This is the front upright of a folding armchair's rigid side frame, used outdoors, 40,000 a year. Measured from the floor, a foot plug fills the lowest 7 mm and snaps into a 6 mm hole 12 mm above the tube's end; M6 rivet nuts, which need 9.2 mm holes, sit at 45 and 370 mm in the face towards the rear; and a hollow armrest arrives from the rear with its flat underside at 588 mm. The armrest is 35 mm wide and 24 mm high, its top a half-round of 17.5 mm radius, and its open front end has to be closed; the leg carries up to 800 N downwards and a front-to-back push of 100 N at the foot.

The armrest needs a ledge to lie on and a lid for its open end, and one piece of tube can give both. I take 35 x 18 x 2 mm flat tube, as wide as the arm, and mill away all but the front wall above 588 mm. That wall runs on as a 2 mm tongue with a 17.5 mm round top, ending at 612 mm, so its outline follows the arm's and the seam can be welded and dressed.

The material is 6061-T6, which keeps 115 MPa beside a weld. The push at the foot gives 100 N × 588 mm = 59 Nm under the arm, or 55 MPa on a section modulus of 1,060 mm³.

The nut holes and the plug's hole go through the rear-facing wall only. The front stays closed, and all three are cut in the same set-up as the ledge.

The model, in FreeCAD:

```python
"""Front leg. The front wall runs on as a half-round tongue, which closes the arm."""

import FreeCAD as App
import Part
from FreeCAD import Vector

LEG_W, LEG_D, LEG_R = 35, 18, 2.5
WALL = 2  # of legs and arms
ARM_TOP = 612
ARM_H = 24
ARM_Z = ARM_TOP - ARM_H
AXLE_Z = 45
LINK_Z = 370
NUT_HOLE = 9.2
PLUG_H = 7
BARB_HOLE, BARB_AT = 6, 12  # its hole in the rear face, from the tube's end

Y = Vector(0, 1, 0)


def rounded_bar(w, d, r):
    bar = Part.makeBox(w, d, ARM_TOP - PLUG_H, Vector(-w / 2, -d / 2, PLUG_H))
    upright = [e for e in bar.Edges if abs(e.tangentAt(e.FirstParameter).z) > 0.9]
    return bar.makeFillet(r, upright)


def box_tube(w, d, r, wall):
    return rounded_bar(w, d, r).cut(rounded_bar(w - 2 * wall, d - 2 * wall, r - wall))


leg = box_tube(LEG_W, LEG_D, LEG_R, WALL)

# Only the front wall stays beside the arm
leg = leg.cut(
    Part.makeBox(2 * LEG_W, LEG_D, ARM_H, Vector(-LEG_W, WALL - LEG_D / 2, ARM_Z))
)

# Half-round end of the tongue
round_z = ARM_TOP - LEG_W / 2
corners = Part.makeBox(2 * LEG_W, 2 * LEG_D, LEG_W, Vector(-LEG_W, -LEG_D, round_z))
corners = corners.cut(
    Part.makeCylinder(LEG_W / 2, 4 * LEG_D, Vector(0, -2 * LEG_D, round_z), Y)
)
leg = leg.cut(corners)

# Holes in the rear face
for z, diameter in (
    (AXLE_Z, NUT_HOLE),
    (LINK_Z, NUT_HOLE),
    (PLUG_H + BARB_AT, BARB_HOLE),
):
    leg = leg.cut(Part.makeCylinder(diameter / 2, LEG_D, Vector(0, 0, z), Y))

result = leg.removeSplitter()
Part.show(result)
```
